Behind the wrist bearings of an underwater gripper, this piece clamps their outer rings and carries the motor block and an encoder's read head, inside a 33 mm tube. From the front housing's deck as zero, the 26 mm rear bearing stands 2.0 mm proud and pushes back with 940 N; the deck has four M1.6 threads at 45° on a 29.5 mm circle and one 2 mm dowel hole at its foot; the motor block seats at 12.5 mm with four M2 screws and two 2 mm dowels on a 28.8 mm circle, 65° and 30° from the pinions' line, both dowels below it, and its pinions, 5.9 and 7.8 mm across, reach 6.0 and 0.5 mm in, 10.05 mm either side of the axis, the smaller on the left as seen from the motors. The read head, 6 mm wide, sits 13.8 mm above the axis with its M1.6 screw at 9.6 mm, over a 22 mm magnet ring; gear backlash is 0.03 mm, and we need 200 a year.

Everything here hangs on the bearing, so I make that the datum. A 26 mm bore, 1.7 mm deep, fits over the ring's 2.0 mm, so the piece stands 0.3 mm off the deck and its screws clamp the bearing, not the deck.

Four M1.6 screws share the thrust at 235 N each, or 185 MPa on 1.27 mm². That is acceptable for stainless of class 70, which yields at 450 MPa, but not for class 50 at 210 MPa, and they are the weak link. Their heads sit in flutes 6 mm up, which lets 10 mm screws reach the deck.

The body is turned from 6061, 32.8 mm outside and 12.2 mm long, with a 23.4 mm bore past the magnet ring. Pockets of 6.6 and 8.4 mm clear the pinions. A 6.2 mm wide way on top, with a window, lets the read head down to the ring.

The two rear dowel holes set both gear centres. They get a position tolerance of 0.03 mm from the bearing bore, or the backlash goes.

CAD program (CadQuery, mm):

```python
"""Gear housing. The clamp ring of the wrist bearings, piloted on the rear one. It carries the read head and the motor block, here called the chassis.
z = 0 is its front face, 0.3 mm behind the deck; z runs toward the motor block and y is up. Names in _X are stations along the gripper, with the deck at 27.8."""

from math import cos, radians, sin
import cadquery as cq

EDGE = 0.3
CLEAR = {1.6: 1.8, 2: 2.2}  # ISO 273 clearance holes, medium for M1.6 and fine for M2
TUBE_X = 38.6
SOCKET_L = 10.8
DECK_X = TUBE_X - SOCKET_L
BEARING_D = 26
BEARING_W = 5
SHOULDER_BORE = 23.4
BEARING_X = 19.8
MAGNET_X = BEARING_X + 2 * BEARING_W
MAGNET_L = 1.5
LOCKNUT_X = MAGNET_X + MAGNET_L
LOCKNUT_L = 2.5
SPINDLE_END_X = LOCKNUT_X + LOCKNUT_L
MODULE = 0.3
WRIST_PINION = (17, 0.4)
WRIST_WHEEL = (50, -0.4)
MOTOR_Y = MODULE * (WRIST_PINION[0] + WRIST_WHEEL[0]) / 2
GEAR_GAP = 0.5
WRIST_FACE = 5
BOND = 0.02
WRIST_PINION_X = SPINDLE_END_X + GEAR_GAP
WRIST_GEAR_END_X = WRIST_PINION_X + WRIST_FACE
NUT_GEAR_X = WRIST_GEAR_END_X + GEAR_GAP
CORE_D, CORE_X = 32.8, DECK_X + 0.3  # the gear housing stands off the deck, so that its screws nip the outer rings
CHASSIS_X = NUT_GEAR_X + GEAR_GAP
WRIST_ROOM_D = 6.6
JAW_ROOM_D = 8.4
CORE_PCD = 29.5
CORE_HEAD_X = CORE_X + 6
FLUTE_W = 3.6
DOWEL_D = 2
DOWEL_DEPTH = 3
DOWEL_SEAT_D = DOWEL_D + BOND
CHASSIS_PCD, CHASSIS_SCREW_ANGLE, CHASSIS_DOWEL_ANGLES, CHASSIS_TAP_DEPTH = 28.8, 65, (210, 330), 8.2
WAY_W, WAY_Z, WINDOW_END_X, WAY_R = 6.2, 13.8, 34.5, 1.6  # seat of the read head and way for its lead
HEAD_SCREW_X = 37.4


def polar(radius, angle, centre=(0, 0)):
    return (centre[0] + radius * cos(radians(angle)), centre[1] + radius * sin(radians(angle)))


def four(x, y):
    return [(x, y), (-x, y), (-x, -y), (x, -y)]


CORE_SCREWS = four(*polar(CORE_PCD / 2, 45))
CHASSIS_SCREWS = four(*polar(CHASSIS_PCD / 2, CHASSIS_SCREW_ANGLE))
WRIST_AXIS, JAW_AXIS = (-MOTOR_Y, 0), (MOTOR_Y, 0)
CORE_DOWEL, CHASSIS_DOWELS = (0, -CORE_PCD / 2), [polar(CHASSIS_PCD / 2, angle) for angle in CHASSIS_DOWEL_ANGLES]

length = CHASSIS_X - CORE_X
front = cq.Workplane("XY")
back = cq.Workplane("XY", origin=(0, 0, length))

bearing_seat = cq.Workplane("XY").circle(BEARING_D / 2).extrude(MAGNET_X - CORE_X)
housing = (
    cq.Workplane("XY")
    .circle(CORE_D / 2)
    .circle(SHOULDER_BORE / 2)
    .extrude(length)
    .cut(bearing_seat)
    .faces("<Z or >Z")
    .edges()
    .chamfer(EDGE)
)

# The seat of the read head and the way for its lead.
housing = housing.copyWorkplane(front).moveTo(0, WAY_Z + WAY_W / 2).rect(WAY_W, WAY_W).cutBlind(length)

flutes = (  # flutes for the screws' heads
    cq.Workplane("XY", origin=(0, 0, CORE_HEAD_X - CORE_X))
    .polarArray(CORE_PCD / 2 + FLUTE_W / 2, 45, 360, 4)
    .slot2D(2 * FLUTE_W, FLUTE_W)
    .extrude(length)
)
housing = (
    housing.cut(flutes)
    .copyWorkplane(front)
    .pushPoints(CORE_SCREWS)
    .circle(CLEAR[1.6] / 2)
    .cutBlind(length)
    .copyWorkplane(front)
    .pushPoints([CORE_DOWEL])
    .circle(DOWEL_SEAT_D / 2)
    .cutBlind(DOWEL_DEPTH)
)

for at, d, x in ((WRIST_AXIS, WRIST_ROOM_D, WRIST_PINION_X), (JAW_AXIS, JAW_ROOM_D, NUT_GEAR_X)):  # room for the pinions
    housing = housing.copyWorkplane(back).pushPoints([at]).circle(d / 2).cutBlind(-(CHASSIS_X - x + GEAR_GAP))

housing = (
    housing.copyWorkplane(back)
    .pushPoints(CHASSIS_SCREWS)
    .circle(2 / 2)  # M2
    .cutBlind(-CHASSIS_TAP_DEPTH)
    .copyWorkplane(back)
    .pushPoints(CHASSIS_DOWELS)
    .circle(DOWEL_SEAT_D / 2)
    .cutBlind(-DOWEL_DEPTH)
)

window = (  # window of the read head
    cq.Workplane("XZ", origin=(0, WAY_Z, WINDOW_END_X - CORE_X - length / 2))
    .rect(WAY_W, length)
    .extrude(WAY_W / 2)
    .edges("|Y")
    .fillet(WAY_R)
)
head_screw = (
    cq.Workplane("XZ", origin=(0, WAY_Z, HEAD_SCREW_X - CORE_X))
    .circle(1.6 / 2)  # M1.6
    .extrude(WAY_W / 2)
)

result = housing.cut(window).cut(head_screw)
```
